Between a robot's platform and its force sensor we need an adapter, two a year. The platform has an ISO 9409-1-31.5-4-M5 flange facing down: four M5 threads on a 31.5 mm circle, a 20 H7 recess 4 mm deep, and a 5 mm dowel hole on the same circle, midway between two threads. The platform's round middle is 82 mm across.

The sensor is 54 mm across and flat on top. Four M4 screws come up through it on a 44 mm circle, in line with the dowel and square to it, and reach 8 mm beyond its top face. It has no locating feature except its rim.

The tool pulls down with 250 N, or tips with 8 Nm in fast moves. Keep it light and short, since every gram and millimetre is thrown about. Tools must go back to the same place after a change.

Because the sensor covers the flange screws, the adapter goes on first and the sensor follows. The M5 heads sink into 5.5 mm counterbores, below the sensor's face.

A 19.96 mm spigot, 3 mm long, centres the adapter in the platform. A press-fit hole at 15.75 mm radius, reamed to 4.98 mm, takes a pin that only sets the angle, so spigot and pin don't fight. Underneath, a recess 54.1 mm across and 1.5 mm deep centres the sensor by its rim. The rim doesn't set the sensor's angle, though, and the sensor comes off whenever the adapter does: with nothing but 4.5 mm holes round its M4 screws it could go back 0.65° off either way. So a second press-fit hole, reamed to 2.98 mm at 22 mm radius, takes a 3 x 8 mm pin that stands 2 mm out of the recess's floor. The sensor must be ordered with a slot for it in its top, pointing at the centre: 3.03 mm wide, 5 mm long and 2.5 mm deep, with its middle at 22 mm radius and 22.5° anticlockwise from an M4 screw, seen from above. The slot gives 0.015 mm of play either way and the rim 0.05 mm, so the sensor goes back within 0.065 mm at 22 mm, or 0.17°.

The disc is 60 mm across and 11 mm thick. Over the sensor that leaves 9.5 mm, enough for the M4 screws' 8 mm of thread and for 4 mm under the M5 heads. Tipped across a diagonal, one screw works against its opposite, 31.5 mm away: 8 Nm and 250 N then load it with about 320 N, which is little for an M5. Turned 6061 is light, and both centring diameters come off the lathe. The part weighs about 69 g. A disc 76 mm across, nearly as wide as the platform's middle, would add 50 g of rim that carries nothing; 60 mm still leaves a lip of almost 3 mm round the sensor.

The part in CadQuery (millimetres):

```python
"""Tool adapter, as it hangs: z is up from the middle of the platform's 30 mm thickness, so the flange face lies at z = -15."""

import math
import cadquery as cq

CLEAR = {3: 3.4, 4: 4.5, 5: 5.5, 6: 6.6, 10: 11, 16: 17.5}
CBORE = {4: 8, 5: 10, 6: 11, 10: 18}
LEAD_IN = 0.5
SLIP = 0.04                 # comes off every spigot
PIN_GRIP = 0.02


def ring_of(radius, count, start=0):
    return [polar(radius, start + 360 * k / count) for k in range(count)]


def polar(radius, angle):
    return radius * math.cos(math.radians(angle)), radius * math.sin(math.radians(angle))


PLATFORM_T = 30
FLANGE_Z = -PLATFORM_T / 2
TOOL_SCREWS = ring_of(15.75, 4, 45)         # ISO 9409-1-31.5-4-M5
TOOL_DOWEL, TOOL_DOWEL_D, TOOL_RECESS = polar(15.75, 90), 5, (20, 4)
ADAPTER_END, ADAPTER_SEAT = FLANGE_Z - 11, 5.5
ADAPTER_D, ADAPTER_EDGE = 60, 1
SENSOR_D = 54
SENSOR_TOP = ADAPTER_END + 1.5
SENSOR_SCREWS = ring_of(22, 4)
SENSOR_DOWEL, SENSOR_DOWEL_D = polar(22, 22.5), 3       # its pin sets the sensor's angle, in a slot in the sensor's top

rim_r = ADAPTER_D / 2
spigot_r = (TOOL_RECESS[0] - SLIP) / 2
spigot_top = FLANGE_Z + 3
bore_r = (SENSOR_D + 0.1) / 2

adapter = (
    cq.Workplane("XZ")
    .polyline([
        (rim_r - ADAPTER_EDGE, ADAPTER_END),
        (rim_r, ADAPTER_END + ADAPTER_EDGE),
        (rim_r, FLANGE_Z - ADAPTER_EDGE),
        (rim_r - ADAPTER_EDGE, FLANGE_Z),
        (spigot_r, FLANGE_Z),
        (spigot_r, spigot_top - LEAD_IN),
        (spigot_r - LEAD_IN, spigot_top),
        (0, spigot_top),
        (0, SENSOR_TOP),
        (bore_r, SENSOR_TOP),
        (bore_r, ADAPTER_END + LEAD_IN),
        (bore_r + LEAD_IN, ADAPTER_END),
    ])
    .close()
    .revolve(360, (0, 0), (0, 1))
)

# Tool screws, with their heads in the sensor's recess
adapter = (
    adapter.copyWorkplane(cq.Workplane("YX", origin=(0, 0, SENSOR_TOP)))
    .pushPoints(TOOL_SCREWS)
    .cboreHole(CLEAR[5], CBORE[5], ADAPTER_SEAT)
)

# Sensor screws and both dowels, from the flange face
adapter = (
    adapter.copyWorkplane(cq.Workplane("XY", origin=(0, 0, FLANGE_Z)))
    .pushPoints(SENSOR_SCREWS)
    .hole(4)
    .pushPoints([TOOL_DOWEL])
    .hole(TOOL_DOWEL_D - PIN_GRIP)
    .pushPoints([SENSOR_DOWEL])
    .hole(SENSOR_DOWEL_D - PIN_GRIP)
)

result = adapter
```
